- Supports the free side of a robot's wrist pivot, in one prong of an aluminium forearm.
- Datum: the wrist's centre plane, measured outward along the pivot.
- Prong: 90 mm bore from 55 to 74 mm, then a 111 mm recess to the outer face at 84 mm. Four M4 threads on a 100 mm circle in the recess floor.
- Ball bearing 50 × 80 × 16 mm, lying from 66 to 82 mm. Its inner ring floats on a journal, whose shoulder is at 64 mm.
- The bearing must stay in place even when a fit loosens with heat. The wrist can reach 60 °C.
- Load: up to 1.4 kN radial, as the wrist tilts slowly to and fro.
- It has to come out for service, though only its outer face can be reached.
- A belt cover lies outside.
- 300 a year.

The carrier is a flanged ring. Its spigot fits the 90 mm bore, and its 110 mm flange fills the recess flush with the prong's face. Aluminium 6061-T6 expands with the forearm, so the spigot's fit holds.

The bearing's fit doesn't. Its seat is 0.03 mm tight, and aluminium grows away from steel by 80 × 11.5×10⁻⁶ mm per degree, so the grip is gone 33 °C above room temperature. I therefore don't rely on it. A 2 mm lip with a 74 mm opening stops the outer ring on the outside, and the journal's shoulder stops the bearing inward after 2 mm of float.

The load presses with only 1,400 / (80 × 16) = 1.1 MPa, so the 5 mm wall round the bearing is ample.

Four screw holes match the prong. Two more holes in the flange are tapped M4, and screws in these push the carrier out. It is turned from thick tube, which wastes little, then drilled and tapped.

The part in CadQuery (millimetres):

```python
"""Bearing carrier."""

import cadquery as cq

CLEARANCE = {3: 3.4, 4: 4.5, 5: 5.5, 6: 6.6, 8: 9, 10: 11, 12: 13.5, 16: 18}
LEAD = 0.5  # chamfer on each edge that stands out

SLIP = 0.04  # comes off a spigot's diameter
ALLOY_GRIP = 0.03
# strain wave reducer size 25 with input shaft, 80:1, 82 N m
BEND_UNIT_FLANGE = (110, 10)  # diameter and thickness
BEND_UNIT_NOSE = 90
BEND_UNIT_CASE_SCREWS = (100, 4)  # circle, thread
FOREARM_SIDE = 84
IDLE_BEARING, BEND_SEAT_Y = (50, 80, 16), FOREARM_SIDE - BEND_UNIT_FLANGE[1]  # 6010
BEVEL_BEARING = (17, 35, 10)
BEVEL_BEARINGS_Z = (42, 72)
CARTRIDGE_END = BEVEL_BEARINGS_Z[1] + BEVEL_BEARING[2]
IDLE_BEARING_Z = CARTRIDGE_END - IDLE_BEARING[2]

start = IDLE_BEARING_Z - 4
spigot_r = (BEND_UNIT_NOSE - SLIP) / 2
flange_r = BEND_UNIT_FLANGE[0] / 2
seat_r = (IDLE_BEARING[1] - ALLOY_GRIP) / 2
lip_r = 74 / 2

# Points (radius, z): up the outside, then down the inside
contour = [
    (spigot_r - LEAD, start),
    (spigot_r, start + LEAD),
    (spigot_r, BEND_SEAT_Y),
    (flange_r - LEAD, BEND_SEAT_Y),
    (flange_r, BEND_SEAT_Y + LEAD),
    (flange_r, FOREARM_SIDE - LEAD),
    (flange_r - LEAD, FOREARM_SIDE),
    (lip_r + LEAD, FOREARM_SIDE),
    (lip_r, FOREARM_SIDE - LEAD),
    (lip_r, CARTRIDGE_END + LEAD),
    (lip_r + LEAD, CARTRIDGE_END),
    (seat_r, CARTRIDGE_END),
    (seat_r, start + LEAD),
    (seat_r + LEAD, start),
]

pcd, screw = BEND_UNIT_CASE_SCREWS
top = cq.Workplane("XY", origin=(0, 0, FOREARM_SIDE))

carrier = (
    cq.Workplane("XZ")
    .polyline(contour)
    .close()
    .revolve(360, (0, 0, 0), (0, 1, 0))
    # clearance holes for the case screws
    .copyWorkplane(top)
    .polarArray(pcd / 2, 45, 360, 4)
    .hole(CLEARANCE[screw])
    # threads for the jack screws
    .copyWorkplane(top)
    .pushPoints([(0, pcd / 2), (0, -pcd / 2)])
    .hole(screw)
)

result = carrier
```
